- Twelve disc magnets, 10 mm across and 5 thick, stand on this part in a lab rack. It should strengthen the field above them.
- Datum: centre of its top face.
- Magnets: 4 x 3 grid at 26.2 mm, centred, the long row along x. Each is magnetised along its axis, with neighbours opposed. At assembly each must be let down gently, and a wrong one pushed out from below.
- Above: a carrier, 128 x 86 mm. At each corner a lip reaches 1.4 mm down, within a 6 x 6 mm square. The lips must not touch the base.
- Below: the flat base. Its guides stand round a 128.5 x 86.3 mm opening, with a 0.5 mm radius at their foot.
- Screws pass through: M2.5 at (±60, ±22.5), M3 at (±60, 0).
- Load: clamped flat; 30 N from a plate pressed down above.
- Wiped with water or 70% ethanol.
- 300 a year.

The sheet has to carry flux from magnet to magnet and still stand wet wiping. Ferritic 430 stainless does both; an austenitic grade would hardly carry the field. It also lets the magnets hold themselves down while their glue cures.

I take stock 1.5 mm sheet, which keeps the carrier's lips 0.1 mm off the base. Laser cutting needs no tool of its own and gives every hole in one pass.

The outline is 127 x 85 mm, so that its edges clear the radius at the foot of the guides. Notches 6 mm square leave the lips 0.5 mm of room. All six screw holes are 3.4 mm, which clears both screw sizes and leaves 1.8 mm of metal to the edge. Under each magnet a 2.5 mm hole admits a rod, to lower the magnet or push it out.

The model, in CadQuery:

```python
"""Backing sheet. The origin is the centre of its bottom face; the brief's datum lies BACKING_T above it."""

import cadquery as cq

DECK_L, DECK_W, DECK_CORNER = 128, 86, 6
BACKING_T = 1.5
BACKING_INSET, BACKING_HOLE = 0.5, 3.4  # clear of the guides' blends, and of the screws
PUSH_HOLE = 2.5  # under each magnet, for a rod that lets it down gently or pushes it out
WELL_PITCH, MAGNET_COLUMNS, MAGNET_ROWS = 13.1, 4, 3
SCREW_X, SCREW_Y = 60, 22.5
CSK_SCREWS = [(i * SCREW_X, j * SCREW_Y) for i in (-1, 1) for j in (-1, 1)]
CAP_SCREWS = [(-SCREW_X, 0), (SCREW_X, 0)]
CORNERS = [(i * DECK_L / 2, j * DECK_W / 2) for i in (-1, 1) for j in (-1, 1)]


def backing_plan(inset=BACKING_INSET):
    """The deck less the squares in which the carrier's lips stand."""
    return (
        cq.Sketch()
        .rect(DECK_L - 2 * inset, DECK_W - 2 * inset)
        .push(CORNERS)
        .rect(2 * (DECK_CORNER + inset), 2 * (DECK_CORNER + inset), mode="s")
        .reset()
    )


result = (
    cq.Workplane("XY")
    .placeSketch(backing_plan())
    .extrude(BACKING_T)
    .faces(">Z")
    .workplane(origin=(0, 0, 0))
    .pushPoints(CSK_SCREWS + CAP_SCREWS)
    .hole(BACKING_HOLE)
    .faces(">Z")
    .workplane(origin=(0, 0, 0))
    .rarray(2 * WELL_PITCH, 2 * WELL_PITCH, MAGNET_COLUMNS, MAGNET_ROWS)
    .hole(PUSH_HOLE)
)
```
